The working parts of a prosthetic shin need a skin against knocks, grit and trouser cloth, 1,000 a year, that a technician can take off and put back. Heights are below the knee axis: the cover meets a knee cap at 52 mm and ends at a round neck with a groove 38.6 mm across and 3 mm wide, whose lower edge is at 248 mm. Inside are a frame up to 63 mm wide, whose back edges stand 20.5 mm behind the axis from 165 mm down and whose tube clamp reaches 32 mm behind it between 221 and 239 mm, and an electronics case that stands 47 mm ahead of the axis down to 112 mm, with a cell guard that stands 53 mm ahead and ends at 53 mm; behind, a damper 50 mm wide swings and sheds heat above 130 mm. An oval charging receiver, 25 × 40 mm, belongs in the back at 175 mm, facing 15° downward, and two clasps with 3 mm pegs 10 mm apart close the back at 138 and 228 mm; trousers allow 100 mm of width and 130 mm of depth.

It has to spring open round the frame and close again, so it is one piece of TPU with a 2.8 mm wall, slit down the back by a 1.2 mm seam. It goes on from the front, and pegs through 3 mm holes on both sides of the seam hold it shut.

At the foot, a floor 2.8 mm thick with a 38.6 mm hole snaps into the neck's 3 mm groove and fixes the height. Ribs 1.8 mm thick stand against the frame's sides and back edges and keep the skin from rattling or caving in.

The back stays open above 130 mm, so the damper can swing and cool. Lower down, an oval window with a lip grips the charging receiver. The lower edge is rounded in front and rises toward the back. A band sunk 0.6 mm marks off the shin. Two mould halves close round a core that leaves upward, through the open top. It doesn't draw freely: between 112 and 52 mm the skin's rear creases lean 23 mm forward over it. So the halves open first, and the slit skin is spread some 10 mm on each side while the core leaves.

The part in build123d (millimetres):

```python
"""Shin cover."""

import math
from functools import cache
from build123d import *

SIDES = (-1, 1)
UP = (0, 0, 1)
BACK = (1, 0, 0)
OUT = (0, 1, 0)
FRAME_HALF = 31.5
NECK_R = 20.5
COLLAR_R = 19.3
COVER_ROWS = [
    (-248, -23.5, 24, 10, 23, 32, 14),
    (-228, -27, 28, 14, 26, 39, 16),
    (-210, -30, 31, 18, 28, 36.5, 16),
    (-196, -33, 34, 21, 30.5, 39, 17),
    (-165, -40, 39, 26, 34.5, 47, 18),
    (-138, -46, 43, 30, 38, 53, 19),
    (-112, -51, 45, 32, 39, 46, 26),
    (-80, -55, 45, 20, 42, 29, 30),
    (-52, -59.6, 44, 9, 42, 17, 31),
    (-30, -60, 44, 9, 42, 17, 31),
    (-10, -60.5, 44, 13, 41.5, 20, 30),
    (4, -60, 43.5, 14, 41, 21, 29),
    (25, -55, 42, 14, 40.5, 21, 29),
]
COVER_BOTTOM = COVER_ROWS[0][0]
SEAM_Z = -52
COVER_WALL = 2.8
RIDGE_X = -2
BACK_OPENING = [(27, 30), (27, -4, 4), (30.3, -21, 4), (30.3, -54, 8), (27.5, -70, 8), (27.5, -113, 8), (15, -130, 5)]
BACK_SEAM = 1.2
GROOVE_W = 1.2
GROOVE_DEPTH = 0.6
HEM_R, HEM_X, HEM_RISE = 2.5, 23, 20  # the lower edge rises toward the back
SHIN_BAND = [(-30, -82), (-22, -134, 300), (-8, -233), (-12, -233), (-28, -140, 300)]  # a sunk band sets the shin off from the calf
COVER_RIBS, RIB_T = [(-22, FRAME_HALF + 0.1, SEAM_Z + 2), (NECK_R + 1.2, 27, -132)], 1.8  # x, inner edge and top
CLASP_ROWS = (COVER_ROWS[1], COVER_ROWS[5])
PEG_D = 3
PEG_L = 4.2
PEG_Y = 5
BARB = 0.6
CHARGER_Z, CHARGER_X, CHARGER_TILT, CHARGER_SIZE, CHARGER_T, CHARGER_WAIST = -175, 44.8, 15, (12.5, 20), 5, (1.6, 3.5)


def outline(points, plane=Plane.XY):
    """A face through corners (u, v); a third number rounds that corner."""
    with BuildSketch(plane) as sketch:
        Polygon(*[p[:2] for p in points], align=None)
        for u, v, r in (p for p in points if len(p) > 2):
            fillet(sketch.vertices().sort_by_distance((u, v, 0))[0], r)
    return sketch.sketch


def both_sides(half):
    return [*half, *((-p[0], *p[1:]) for p in reversed(half))]


def block(x, y, z, mode=Mode.ADD):
    """A box between two x, two y and two z."""
    with Locations((sum(x) / 2, sum(y) / 2, sum(z) / 2)):
        Box(abs(x[1] - x[0]), abs(y[1] - y[0]), abs(z[1] - z[0]), mode=mode)


def blend(rows, z):
    """The row at height z, on smooth curves that never overshoot the given rows."""
    def rate(i):
        return [(v - u) / (rows[i + 1][0] - rows[i][0]) for u, v in zip(rows[i], rows[i + 1])]

    def lean(i):
        return [2 * p * q / (p + q) if p * q > 0 else 0 for p, q in zip(rate(max(i - 1, 0)), rate(min(i, len(rows) - 2)))]

    k = max(0, min(len(rows) - 2, sum(r[0] <= z for r in rows) - 1))
    h = rows[k + 1][0] - rows[k][0]
    t = (z - rows[k][0]) / h
    ends = zip(rows[k], rows[k + 1], lean(k), lean(k + 1))
    return [(1 - t) ** 2 * ((1 + 2 * t) * a + t * h * p) + t * t * ((3 - 2 * t) * b + (t - 1) * h * q) for a, b, p, q in ends][1:]


def inset(ring, z, wall):
    """The points of ring(z), moved one wall inside the sloping skin."""
    points, above, below, moved = ring(z), ring(z + 2), ring(z - 2), []
    for k, p in enumerate(points):
        before, after = (p - points[k - 1]).normalized(), (points[(k + 1) % len(points)] - p).normalized()
        along = (before + after).normalized()
        out = along.cross(Vector(UP))
        mitre = along.dot(after) if ring is cover_ring else 1
        moved.append(p - out * (wall * math.hypot(1, (above[k] - below[k]).dot(out) / 4) / mitre))
    return moved


def cover_ring(z):
    """Creases and the control points of the bowed panels between them, from the front round the inner side."""
    front, half, crease_x, crease_y, back, back_half = blend(COVER_ROWS, z)
    d = RIDGE_X - front
    side = [(front + 0.13 * d, 0.58 * half), (front + 0.36 * d, half - 0.5), (RIDGE_X, half), ((RIDGE_X + crease_x) / 2, 0.7 * half + 0.3 * crease_y), (crease_x, crease_y), (back, back_half)]
    return [Vector(front - 0.13 * d, 0, z), *(Vector(x, -y, z) for x, y in side), *(Vector(x, y, z) for x, y in reversed(side))]


@cache
def cover_body(z0, z1, wall=0):
    count, wires = round((z1 - z0) / 7), []
    for k in range(count + 1):
        ring = inset(cover_ring, z0 + (z1 - z0) * k / count, wall)
        panels = ((12, 0, 1), (1, 2, 3), (3, 4, 5), (5, 6), (6, 7), (7, 8), (8, 9, 10), (10, 11, 12))
        wires.append(Wire([Edge.make_bezier(*(ring[i] for i in panel)) for panel in panels]))
    return Solid.make_loft(wires)


HEM = Plane((HEM_X, 0, COVER_BOTTOM), OUT, Vector(UP).rotate(Axis.Y, -HEM_RISE))
CHARGER_SEAT = Plane((CHARGER_X, 0, CHARGER_Z), OUT, Vector(BACK).rotate(Axis.Y, CHARGER_TILT))
CLASP_SEATS = [Plane((row[5], 0, row[0]), OUT, BACK) for row in CLASP_ROWS]


def sunk_panels(z0, z1, shape, depth):
    """What shallow panels with this side view take off the skin between two heights."""
    with BuildPart() as p:
        extrude(outline(shape, Plane.XZ), 50, both=True)
        add(cover_body(z0, z1, depth), mode=Mode.SUBTRACT)
    return p.part


def shin_cover_skin():
    with BuildPart() as p:
        add(cover_body(COVER_BOTTOM, SEAM_Z))
        fillet(p.faces().sort_by(Axis.Z)[0].edges(), HEM_R)
        split(bisect_by=HEM)
        add(sunk_panels(COVER_BOTTOM, SEAM_Z, SHIN_BAND, GROOVE_DEPTH), mode=Mode.SUBTRACT)
    return p.part


def shin_cover_room():
    with BuildPart() as p:
        add(cover_body(COVER_BOTTOM + COVER_WALL, SEAM_Z + 1, COVER_WALL))
        split(bisect_by=HEM.offset(COVER_WALL))
        for x, y, top in COVER_RIBS:
            for s in SIDES:
                block((x - RIB_T / 2, x + RIB_T / 2), (s * y, s * 50), (COVER_BOTTOM, top), Mode.SUBTRACT)
        with Locations((0, 0, COVER_BOTTOM)):  # this collar snaps into the frame's neck
            Cylinder(COLLAR_R, 2 * COVER_WALL + 1)
    return p.part


def shin_cover_openings():
    with BuildPart() as p:
        add(back_opening())
        block((0, 70), (-BACK_SEAM / 2, BACK_SEAM / 2), (COVER_BOTTOM - 1, SEAM_Z))
        with BuildSketch(CHARGER_SEAT):
            Ellipse(*(r - 2 * BARB for r in CHARGER_SIZE))
        extrude(amount=-CHARGER_T - 1)
        with BuildSketch(CHARGER_SEAT.offset(-CHARGER_WAIST[0])):
            Ellipse(*(r + GROOVE_W for r in CHARGER_SIZE))
        extrude(amount=CHARGER_T + 2)
        with BuildSketch(*CLASP_SEATS):
            with Locations(*[(s * PEG_Y, 0) for s in SIDES]):
                Circle(PEG_D / 2)
        extrude(amount=PEG_L + 2, both=True)
    return p.part


def back_opening():
    return extrude(outline(both_sides(BACK_OPENING), Plane.YZ), 70, mode=Mode.PRIVATE)


with BuildPart() as p:
    add(shin_cover_skin())
    add(shin_cover_room(), mode=Mode.SUBTRACT)
    add(shin_cover_openings(), mode=Mode.SUBTRACT)

result = p.part
```
